- Three of these lengthen the hopper of a disc loader, so that it takes 100 discs. Users plug them in and pull them out by hand, and will knock them.
- Datum: the middle of the socket's mouth, z up, x away from the stack's axis, which lies at x −68.
- Discs are 120 across and stack at 1.25 each; the lowest lies at z −45. They must sink freely past the rod.
- Socket: 10.25 bore, 27 deep, with a flat 3.8 from its axis on the +x side. Two crush ribs at ±130° stand in to a radius of 4.96. These are sizes at the mouth: bore, flat and ribs all close in toward the bottom by 0.6° a side. The post's top is 12 across inside a rounded edge.
- Storage: each rod presses over two pairs of blades in a lid, 5.5 over their outer faces, 9 wide, 40 apart along the rod. Rods lie 14.5 apart.
- 9,000 a year.

One hundred discs reach z 80, so the rod is made 97 mm long. It tapers from 12 to 8.5 mm. That leaves 2 mm to the discs at its foot and 3.7 at its tip, so the three rods form a funnel.

Polycarbonate takes knocks on a thin, upright part. A solid 12 mm rod would sink and cool slowly in the mould, so its outer side is a channel, which leaves a round back 2.5 to 3.5 mm thick toward the discs. The channel is 5.0 to 5.2 mm wide, so the 5.5 mm blades grip it. A 2 mm web halfway stiffens its sides.

The spigot is 10 mm across and 12 long. It overlaps the crush ribs by 0.04 mm each, which holds it without a catch, and its flat keeps the round back turned to the stack. The mould parts along the rod's length, with the channel on the core.

CAD program (build123d, mm):

```python
"""Extension rod."""

from functools import cache
from math import radians, tan
from build123d import *

THIN = 2.0
LEAST_DRAFT = 0.6
POST_D = 14
POST_TOP = 200
ROD_L, ROD_D, ROD_TIP_D, ROD_SLOT = 97, 12, 8.5, 5.2
SPIGOT_D = 10
SPIGOT_L = 12
SPIGOT_FLAT = 3.8
COVER_Z = 169


def slope(angle):
    return tan(radians(angle))


def rib(x0, x1, y0, y1, root, tip, draft=LEAST_DRAFT):
    """An upright rib or pocket with these sizes at its tip, growing toward its root."""
    (x0, x1), (y0, y1), more = sorted((x0, x1)), sorted((y0, y1)), abs(root - tip) * slope(draft)
    return tapered([(x0, y0), (x1, y0), (x1, y1), (x0, y1)], tip,
                   [(x0 - more, y0 - more), (x1 + more, y0 - more), (x1 + more, y1 + more), (x0 - more, y1 + more)], root)


def tapered(first, z0, second, z1):
    """Flat faces between two polygons whose sides are parallel."""
    a, b = [(*p, z0) for p in first], [(*p, z1) for p in second]
    loops = [a, b, *([a[k - 1], a[k], b[k], b[k - 1]] for k in range(len(a)))]
    solid = Solid(Shell([Face(Wire.make_polygon(loop)) for loop in loops]))
    return solid if solid.volume > 0 else Solid(solid.wrapped.Complemented())


def outline(points, radius=0.0, both_sides=False):
    """A polygon with rounded corners; both_sides completes it about the x axis."""
    points = [*points, *((x, -y) for x, y in reversed(points) if y)] if both_sides else list(points)
    area = sum(a[0] * b[1] - a[1] * b[0] for a, b in zip(points, points[1:] + points[:1]))
    with BuildSketch() as sketch:
        Polygon(*(points if area > 0 else points[::-1]), align=None)
        if radius:
            fillet(sketch.vertices(), radius)
    return sketch.sketch


def across(sketch, y0, y1):
    """A side view (x, z), carried from y0 to y1."""
    with BuildPart() as part:
        with BuildSketch(Plane.XZ.offset(-max(y0, y1))):
            add(sketch)
        extrude(amount=abs(y1 - y0))
    return part.part


def turned(points):
    """A half section (radius, z), revolved about z."""
    with BuildPart() as part:
        with BuildSketch(Plane.XZ):
            add(outline(points))
        revolve(axis=Axis.Z)
    return part.part


POST_H = POST_TOP - COVER_Z - THIN


def beyond_flat(top):
    """All outside the flat that clocks a rod, from the height top down"""
    return across(outline([(SPIGOT_FLAT, top), (POST_D, top), (POST_D, top - POST_H), (SPIGOT_FLAT - POST_H * slope(LEAST_DRAFT), top - POST_H)]), -POST_D, POST_D)


@cache
def make_extension_rod():
    """A tapered channel, open toward +x; its round back guides the discs."""
    spigot, neck = SPIGOT_D / 2, SPIGOT_D / 2 - SPIGOT_L * slope(LEAST_DRAFT)
    with BuildPart() as rod:
        add(turned([(0, -SPIGOT_L - 0.3), (neck - 0.6, -SPIGOT_L), (neck, 0.6 - SPIGOT_L), (spigot, 0), (ROD_D / 2, 0.1), (ROD_TIP_D / 2, ROD_L - 0.6),
                    (ROD_TIP_D / 2 - 0.6, ROD_L), (0, ROD_L + 0.3)]))
        for z0, z1, floor in ((THIN - SPIGOT_L, -1, 1.6), (1.5, ROD_L / 2 - 1, 2.6), (ROD_L / 2 + 1, ROD_L - THIN, 1.6)):
            add(Plane.YZ.location * rib(-ROD_SLOT / 2 + 0.1, ROD_SLOT / 2 - 0.1, z0, z1, ROD_D, -floor), mode=Mode.SUBTRACT)
        add(beyond_flat(0), mode=Mode.SUBTRACT)
    return rod.part


result = make_extension_rod()
```
